When power fails, a spring throws a 4 mm pin at a toothed ring on a motor shaft. You design the ring. The shaft may be turning at 3000 rpm. In its released place the pin's tip stands 24.5 mm from the axis; it then moves 3 mm inward in 2.4 ms, and must get between two teeth at full speed.

The ring turns on a hub 27.7 mm across. A friction lining, 28 mm inside and 36 mm outside, is bonded to each of its faces. The linings let it slip at 1.7 N m, so the pin never has to stop the motor dead. The pin meets the ring at mid-thickness. The room is dry. We fit 1,500 a year, and each should survive many catches.

Time sets the number of teeth. With four teeth 6 mm wide, a 4 mm pin has about 66° of free gap. At 18° a millisecond that lasts 3.7 ms, against the 2.4 ms that the pin needs. Six teeth would leave about 36°, or 2.0 ms, and the pin would be struck before it was home.

The ring is 48 mm over its teeth, 0.5 mm clear of the released pin, and 40 mm at their roots, so the pin's tip ends 1.5 mm above the root. The 28 mm bore runs on the hub. Tips have a radius of only 0.15 mm, because rounder ones would throw the pin out. Roots have 1 mm.

Slipping limits the steady force on the pin to about 75 N, but the edges take blows. Hence 2 mm wear plate of 450 HB, laser cut, tumbled and blackened.

The model, in OpenSCAD:

```openscad
// Large brake ring.

$fn = 192;

brake_angle = 240;

// carrier
carrier_back = 38;

// brake
brake_z = carrier_back + 0.5;
lining_z = brake_z + 5.5;
lining_t = 1;
star_z = lining_z + lining_t;
star_t = 2;
star_bore = 28;
star_root_d = 40;
star_d = 48;
star_teeth = 4;
tooth_w = 6;

module star() {
    intersection() {
        union() {
            circle(d = star_root_d);
            for (i = [0 : star_teeth - 1])
                rotate(brake_angle + (i + 0.5) * 360 / star_teeth)
                    translate([0, -tooth_w / 2])
                        square([star_d, tooth_w]);
        }
        circle(d = star_d);
    }
}

module rounded_inside(r) {
    offset(r = -r) offset(delta = r) children();
}

module rounded_outside(r) {
    offset(r = r) offset(delta = -r) children();
}

module ring() {
    translate([0, 0, star_z])
        linear_extrude(star_t)
            difference() {
                rounded_outside(0.15)
                    rounded_inside(star_t / 2)
                        star();
                circle(d = star_bore);
            }
}

ring();
```
